- Purpose: holds a satellite antenna upright on a drone's arm. Two antennas give the heading, so neither may wobble.
- Datum: the flat pad it stands on, with a threaded M10 × 1 hole. The arm's tube begins 10.5 mm below the pad.
- Antenna: 36 mm diameter, 54 mm high, 24 g. It screws onto an SMA jack whose body is 9 mm in diameter and 10 mm long. The antenna's base lies level with the top of that body.
- The jack's lead goes down into the arm, inside a soft sleeve of 6.1 mm outside diameter.
- Room: the body's wall is 33 mm from the axis on one side, and propeller tips pass 54 mm away on the other.
- Rain and rotor vibration; 80 a year.

Everything here is round about one axis, so it is turned from 6061 bar. The cup is bored first. The piece is then held by the cup while stalk and thread are cut.

An antenna standing on its SMA thread alone would rock. The cup surrounds its lowest 12 mm with 0.2 mm of play all round, in a wall 3.3 mm thick. Left open, this gap falls short twice: the play lets the antenna's top swing 0.9 mm each way (0.2 × 54 / 12), and rain runs down it and stands round the SMA joint. A drain would cure neither, since so narrow a gap holds its water by capillary action. The antenna's lowest 12 mm are therefore coated with neutral-cure silicone just before it is screwed home, thickly enough to fill the gap all round. Air driven out of the cup can leave channels in the silicone, so what wells up at the rim is smoothed into a closed bead. Once cured, it holds the antenna fast, and a failed antenna is replaced together with its mount. In the floor, a 9.1 mm seat 10 mm deep takes the jack's body, with room for adhesive.

Below the cup a cone narrows to an 18 mm stalk, whose flat shoulder seats on the pad. The M10 spigot is 10 mm long and ends 0.5 mm above the arm's tube. A relief behind the thread lets the shoulder close fully.

A 6 mm bore runs right through and grips the 6.1 mm sleeve. The cup's 43 mm diameter stays well clear of the wall and the propellers.

The part in build123d (millimetres):

```python
"""Antenna mount."""

from build123d import *

BOND = 0.1  # on the diameter of a bonded seat
ANTENNA_D = 36
STALK_D, STALK_H, CUP_D, CUP_CONE, CUP_H = 18, 10.5, 43, 20.5, 34.5
CUP_FLOOR, STALK_THREAD, STALK_SPIGOT, STALK_BORE = 22.5, 10, 10, 6
JACK_D = 9
JACK_L = 10
CUP_BORE, STALK_RELIEF = ANTENNA_D + 0.4, 1.5  # the gap round the antenna is filled with silicone

with BuildPart() as part:
    with BuildSketch(Plane.XZ):
        Polygon((0, -STALK_SPIGOT), (STALK_THREAD / 2 - 0.7, -STALK_SPIGOT), (STALK_THREAD / 2, 0.7 - STALK_SPIGOT), (STALK_THREAD / 2, -STALK_RELIEF),
                (STALK_THREAD / 2 - 0.8, -STALK_RELIEF), (STALK_THREAD / 2 - 0.8, 0), (STALK_D / 2, 0), (STALK_D / 2, STALK_H), (CUP_D / 2, CUP_CONE),
                (CUP_D / 2, CUP_H), (CUP_BORE / 2, CUP_H), (CUP_BORE / 2, CUP_FLOOR), (0, CUP_FLOOR), align=None)
    revolve(axis=Axis.Z)
    Hole(STALK_BORE / 2)
    with Locations((0, 0, CUP_FLOOR)):
        Hole((JACK_D + BOND) / 2, JACK_L)

result = part.part
```
